A tool hose slides through guide rings along the top of a robot's forearm. The rings must stand clear of the casting, and this piece lifts them.

- Below: a flat cast pad, 54 × 28 mm, with two M8 threads, 13 mm deep, 28 mm apart along its length.
- Above: the ring's plastic foot, 65 × 40 mm with its corners rounded to 5 mm, and flat underneath, with holes for two M6 screws 52 mm apart along the same line. It must lie 30 mm above the pad.
- The hose drags on the ring with up to 200 N, 70 mm above the pad.
- Oil mist and chips. The arm carries the weight at speed.
- 2,400 a year, two on each robot.

This is a plain block between two bolt patterns, so I saw it from aluminium flat bar, 40 × 30 mm, to a length of 65. That matches the ring's foot along its sides. The four upright corners are rounded to 5 mm, as the foot's are: left square, each would stand out 2 mm past the foot's, a ledge that can catch the hose.

Both patterns lie on one line, the M8 screws 28 mm apart and the M6 ones 52. The M8 heads have to vanish under the foot, so they sit in counterbores 15 mm wide and 11 deep. The 19 mm left beneath takes an M8 × 30 with 11 mm in the pad. The M6 threads, 14 mm deep, stand just outside the counterbores.

The drag tips the post with 200 N × 70 mm = 14 N m. Over 28 mm between the screws that is 500 N, nothing to an M8.

It is milled at the corners and drilled from one side only, tapped, and anodised black.

The part in build123d (millimetres):

```python
"""Hose post."""

import math
from typing import NamedTuple
from build123d import *

STOCK = 3  # on cast faces that are machined
LEAD_IN = 0.8  # chamfer of milled bores and spigots
PITCH = {3: 0.5, 4: 0.7, 5: 0.8, 6: 1, 8: 1.25, 10: 1.5, 12: 1.75, 16: 2, 20: 2.5, 24: 3}
CLEAR = {3: 3.4, 4: 4.5, 5: 5.5, 6: 6.6, 8: 9, 10: 11, 12: 13.5, 16: 17.5, 20: 24}
HOSE_POST = (65, 40, 30)
CLAMP_PITCH = 52
GUIDE_FOOT = 8
ON_FLOOR = (Align.CENTER, Align.CENTER, Align.MIN)


def polar(radius, angle):
    return radius * math.cos(math.radians(angle)), radius * math.sin(math.radians(angle))


def circle_of(diameter, count, start=0.0):
    return [polar(diameter / 2, start + 360 * k / count) for k in range(count)]


def corners_of(x, y):
    return [(x, y), (-x, y), (-x, -y), (x, -y)]


def outline(corners, plane=Plane.XY):
    """A sketch through corners (x, y) or (x, y, radius)."""
    with BuildSketch(plane) as sketch:
        Polygon(*[corner[:2] for corner in corners], align=None)
        for x, y, radius in (corner for corner in corners if len(corner) == 3):
            fillet(sketch.vertices().sort_by_distance((x, y, 0))[0], radius)
    return sketch.sketch


def oblong(width, height, radius, x=0.0, y=0.0):
    return [(x + u, y + v, radius) for u, v in corners_of(width / 2, height / 2)]


def slab(corners, z0, z1, plane=Plane.XY, edge=0.0, taper=0.0):
    """An outline extruded from z0 to z1 of a plane, with both rims rounded by edge."""
    with BuildPart() as part:
        extrude(outline(corners, Plane.XY.offset(z0)), z1 - z0, taper=taper)
        if edge:
            rims = part.edges().group_by(Axis.Z)
            fillet(rims[0] + rims[-1], edge)
    return plane.location * part.part


def revolved(profile, plane=Plane.XY):
    """A profile of (radius, z) corners revolved about a plane's normal."""
    with BuildPart() as part:
        revolve(outline(profile, Plane.XZ), Axis.Z)
    return plane.location * part.part


def ring(outer, inner, z0, z1, plane=Plane.XY, at=(0, 0)):
    return plane.location * Pos(*at) * revolved([(inner / 2, z0), (outer / 2, z0), (outer / 2, z1), (inner / 2, z1)])


def cut(*solids):
    add(list(solids), mode=Mode.SUBTRACT)


class Seat(NamedTuple):
    """A round face or bore: all metal within d is cut away from the plane up to height, but for a spigot."""
    name: str
    plane: Plane
    d: float
    height: float = STOCK + 1
    cored: float = 0  # open in the blank
    spigot: float = 0
    mouth: float = 0  # height of the lead-in, on the spigot if there is one


class Pad(NamedTuple):
    """A rectangular face or pocket, from the plane up to height."""
    name: str
    plane: Plane
    size: tuple
    height: float = STOCK + 1
    corner: float = 11


class Groove(NamedTuple):
    """A circlip's groove in a bore, from the plane up to height."""
    name: str
    plane: Plane
    d: float
    height: float
    bore: float


class Holes(NamedTuple):
    """Holes from the plane down to depth; a counterbore (diameter, height) stands above the plane."""
    name: str
    plane: Plane
    points: list
    d: float
    depth: float
    kind: str = "drill"  # or tap, ream
    through: bool = False
    counterbore: tuple = ()


def clearance(name, plane, points, screw, depth, counterbore=()):
    return Holes(name, plane, points, CLEAR[screw], depth, through=True, counterbore=counterbore)


def tapped(name, plane, points, screw, depth, through=False):
    return Holes(name, plane, points, screw, depth, "tap", through)


def pilot_hole(holes):
    """Diameter and full depth of the drill that opens these holes."""
    less, more = {"drill": (0, 0), "ream": (0.2, 0), "tap": (PITCH.get(holes.d, 0), 3 * PITCH.get(holes.d, 0))}[holes.kind]
    return holes.d - less, holes.depth + (0 if holes.through else more)


def hole_profile(holes):
    drill, deep = pilot_hole(holes)
    r, (wide, high) = holes.d / 2, holes.counterbore or (holes.d, 0)
    mouth = [(0, high), (wide / 2, high), (wide / 2, 0), (r, 0)] if high else [(0, 0), (r, 0)]
    if holes.through:
        return [*mouth, (r, -deep), (0, -deep)]
    run_on = [(drill / 2, -holes.depth), (drill / 2, -deep)] if deep > holes.depth else []
    return [*mouth, (r, -holes.depth), *run_on, (0, -deep - 0.3 * drill)]


def seat_profile(seat):
    r, inner, top, mouth = seat.d / 2, seat.spigot / 2, seat.height, seat.mouth
    if mouth and inner:
        return [(inner, 0), (r, 0), (r, top), (inner - LEAD_IN, top), (inner - LEAD_IN, mouth), (inner, mouth - LEAD_IN)]
    if mouth:
        return [(0, 0), (r, 0), (r, mouth - LEAD_IN), (r + LEAD_IN, mouth), (0, mouth)]
    return [(inner, 0), (r, 0), (r, top), (inner, top)]


def machine(features):
    """Cuts the features from the part being built: faces and bores first, then the holes."""
    faces, holes = [], []
    for feature in features:
        if isinstance(feature, Seat):
            faces.append(revolved(seat_profile(feature), feature.plane))
        elif isinstance(feature, Groove):
            faces.append(ring(feature.d, 0, 0, feature.height, feature.plane))
        elif isinstance(feature, Pad):
            faces.append(slab(oblong(*feature.size, feature.corner), 0, feature.height, feature.plane))
        else:
            hole = revolved(hole_profile(feature))
            holes += [feature.plane.location * Pos(*point) * hole for point in feature.points]
    for solids in filter(None, (faces, holes)):
        cut(*solids)


GUIDE_SCREWS = clearance("screws", Plane.XY.offset(GUIDE_FOOT), circle_of(CLAMP_PITCH, 2), 6, GUIDE_FOOT)
POST_SCREWS = [(-14, 0), (14, 0)]
POST_HOLES = clearance("pad screws", Plane.XY.offset(19), POST_SCREWS, 8, 19, (15, HOSE_POST[2] - 19))
POST_CUTS = [POST_HOLES, tapped("guide screws", Plane.XY.offset(HOSE_POST[2]), GUIDE_SCREWS.points, 6, 14)]

with BuildPart() as post:
    Box(*HOSE_POST, align=ON_FLOOR)
    fillet(post.edges().filter_by(Axis.Z), 5)  # flush with the corners of the ring's foot
    machine(POST_CUTS)

result = post.part
```
